Each of a motor's twelve stator teeth carries a coil of 64 turns of 0.28 mm wire, wound beforehand and slid on from outside. This piece carries the turns across the tooth's front end and keeps them off the steel. Radii are from the motor's axis, heights from the tooth's end face.

- Tooth: 2.6 mm wide, its tip at radius 16.7.
- Winding: radius 11.85 to 15.85; the end turns build up 1.4 mm at the inner end and 1.9 mm at the outer.
- Insulating film on both flanks: inner faces 1.35 mm from the tooth's middle, standing 1.5 mm past its end.
- After winding, a yoke ring slides on from the front. Its inside is at radius 16.15, with a notch 2.64 mm wide over each tooth, out to 16.72, its outer corners rounded by 0.25 mm.
- The bore is ground to radius 11.
- Free height: 5.1 mm.
- Heat: 170 °C during assembly.
- 360,000 a year.

The yoke has to pass this cap after winding, so whatever reaches out past radius 16.15 must fit through the yoke's notch.

It is a saddle between two cheeks, moulded in PPS-GF40, which bears the 170 °C. The saddle is 2.7 mm wide, so the film lies flat against its sides, and ends 1.7 mm above the tooth, just over the film's edge. Its top edges are rounded by 0.3 mm for the wire.

The cheeks are 0.8 mm thick and end at 3.8 mm. The tallest turns reach 1.7 + 1.9 = 3.6 mm, so they stay between them. At 2.4 mm wide, the outer cheek clears the notch by 0.12 mm a side. It ends at radius 16.65, and a 0.4 mm chamfer on its tip leads the yoke on. Its two upright outer corners are rounded by 0.5 mm. Sharp ones would pass the notch's rounded corners by only 0.03 mm; with the cap 0.05 mm off the tooth's middle, as the film allows, one of them would touch. Rounded, the cheek still clears the notch by 0.07 mm there. A radius of 0.2 mm would do for that, but the 0.4 mm chamfer needs a larger one than itself to run round the corners. The inner cheek starts at 11.05, clear of the ground bore.

The mould parts along the tooth's middle, so two plain jaws form everything.

The part in CadQuery (millimetres):

```python
"""Bobbin front cap."""

import cadquery as cq

TOOTH_W = 2.6
WINDOW_FROM, WINDOW_TO = 11.85, 15.85
CAP_PLAY, CAP_END_PLAY, CAP_WALL, SADDLE_H, CHEEK_H, CHEEK_W, CHEEK_LEAD_IN = 0.05, 0.1, 0.8, 1.7, 3.8, 2.4, 0.4
CHEEK_CORNER_R = 0.5  # more than the lead-in, which runs round it
SADDLE_W = TOOTH_W + 2 * CAP_PLAY


def bobbin_cap(way):
    """A saddle for the end turns, between two cheeks; z = 0 is the end of the tooth, and way points off the stack."""
    saddle = (
        cq.Workplane("XY", origin=((WINDOW_FROM + WINDOW_TO) / 2, 0, way * (CAP_END_PLAY + SADDLE_H) / 2))
        .box(WINDOW_TO - WINDOW_FROM, SADDLE_W, SADDLE_H - CAP_END_PLAY)
        .edges("|X")
        .edges(">Z" if way > 0 else "<Z")
        .fillet(0.3)
    )
    cheeks = (
        cq.Workplane("XY", origin=(0, 0, way * (CAP_END_PLAY + CHEEK_H) / 2))
        .pushPoints([(x, 0) for x in (WINDOW_FROM - CAP_WALL / 2, WINDOW_TO + CAP_WALL / 2)])
        .box(CAP_WALL, CHEEK_W, CHEEK_H - CAP_END_PLAY)
    )
    return saddle.union(cheeks)


cap = bobbin_cap(1)
# The outer cheek's upright corners clear the rounded corners of the yoke's notch
cap = cap.edges("|Z").edges(">X").fillet(CHEEK_CORNER_R)
# The outer cheek leads the yoke's notch onto the tooth
cap = cap.faces(">Z").faces(">X").edges("not <X").chamfer(CHEEK_LEAD_IN)

result = cap
```
